- Part of the tilting head of a glazing robot. It grips the pin on which the head nods.
- All sizes are from the middle of the pin.
- Pin: 39.95 mm, with a 10 mm cross hole at its middle. It has to turn with the head, because its bushes sit in the boom's nose on both sides.
- The bushes' flanges face inward at ±46 mm. Keep 0.5 mm of play at each.
- Two head plates, 12.7 mm thick, are welded to the sleeve with inner faces at ±30 mm. Their holes will be cut to suit.
- Load: up to 94 kN across the pin, with an 800 kg pane gripped 150 mm off centre and the head tipped right up.
- Tilts through 140°, outdoors. Quantity: 60 a year.

Two flanges at ±46 with 0.5 mm of play leave 91 mm for the sleeve, and I use all of it. The pin is then supported close to its bushes and bends over a short length. The pressure in the bore is 94,000 / (40 × 91) = 26 MPa.

S355 suits the weld to the head plates. It is turned to 60 mm outside, which gives a 10 mm wall, and the outside passes through both plates. The 40 mm bore is finished to H7 after welding, since the weld beads would otherwise pinch the pin.

A 10 mm hole goes through both walls at mid-length. A spring pin driven through it and the hinge pin locks the two together, so all the turning happens in the bushes. It lies between the head plates, where it can be driven out again.

The bore and the outside have a 1 mm chamfer at both ends, which leads the pin in. The finish is zinc, with the bore masked so that it stays H7.

CAD program (build123d, mm):

```python
"""Head sleeve. z runs along its axis from one end; the middle of the pin is at z = 45.5."""

from math import acos, cos, radians, sin, tan
from build123d import *

T6 = 6.35
END_PLAY = 0.5
LEAD = 1  # lead-in chamfer
BUSHES = {30: (38, 25, 46, 4), 40: (48, 40, 58, 5)}  # ISO 4379 form F: outside, length, flange, its thickness
PIVOT_D = 40
CROSS_PIN_D = 10
HEX_SLOPE, PAD_GAP = 30, 8
HEX_STEP = (T6 + PAD_GAP) / cos(radians(HEX_SLOPE))
OUTER, MIDDLE, INNER = [(half, 102 - k * HEX_STEP) for k, half in enumerate((70, 60.5, 51))]  # half width and ridge height of the boom's three tubes; the bushes' flanges lie on faces at the inner one's half width
HEAD_SLEEVE_D = 60
HEAD_SLEEVE = 2 * (INNER[0] - BUSHES[40][3] - END_PLAY)


def aim(point, way, across=None):
    """A place whose z points along way."""
    return Location(Plane(origin=point, z_dir=way, x_dir=across))


def athwart(y, x=0, z=0):
    """A place whose z points to -Y, and x to +X."""
    return aim((x, y, z), (0, -1, 0), (1, 0, 0))


def joined(turns):
    """The face inside a row of corners, each (start, middle, end) of its arc, or one point three times."""
    edges = []
    for (a, m, b), (c, _, _) in zip(turns, turns[1:] + turns[:1]):
        if (a - b).length > 1e-6:
            edges.append(Edge.make_three_point_arc(a, m, b))
        if (b - c).length > 1e-6:
            edges.append(Edge.make_line(b, c))
    return Face(Wire(edges))


def outline(*corners):
    """A face through corners (x, y), or (x, y, r) where they are rounded."""
    points, turns = [Vector(c[0], c[1]) for c in corners], []
    for k, (p, corner) in enumerate(zip(points, corners)):
        if len(corner) < 3 or not corner[2]:
            turns.append((p, p, p))
            continue
        a, b = (points[k - 1] - p).normalized(), (points[(k + 1) % len(points)] - p).normalized()
        half, r = acos(a.dot(b)) / 2, corner[2]
        turns.append((p + a * (r / tan(half)), p + (a + b).normalized() * (r / sin(half) - r), p + b * (r / tan(half))))
    return joined(turns)


def bores(places, d, depth=12):
    """Holes in the part in hand, from each place down its z."""
    add([at * Pos(0, 0, -depth) * Solid.make_cylinder(d / 2, depth) for at in places], mode=Mode.SUBTRACT)


def turned(*corners, mode=Mode.ADD):
    """A half section (r, z), revolved about z."""
    revolve(Plane.XZ * outline(*corners), axis=Axis.Z, mode=mode)


def bush_section(bore, d, length, lead=LEAD):
    """The half section of a sleeve with all four edges chamfered."""
    a, b = bore / 2, d / 2
    return (a + lead, 0), (b - lead, 0), (b, lead), (b, length - lead), (b - lead, length), (a + lead, length), (a, length - lead), (a, lead)


with BuildPart() as sleeve:
    turned(*bush_section(PIVOT_D, HEAD_SLEEVE_D, HEAD_SLEEVE))
    bores([athwart(-HEAD_SLEEVE_D / 2, z=HEAD_SLEEVE / 2)], CROSS_PIN_D, HEAD_SLEEVE_D)

result = sleeve.part
```
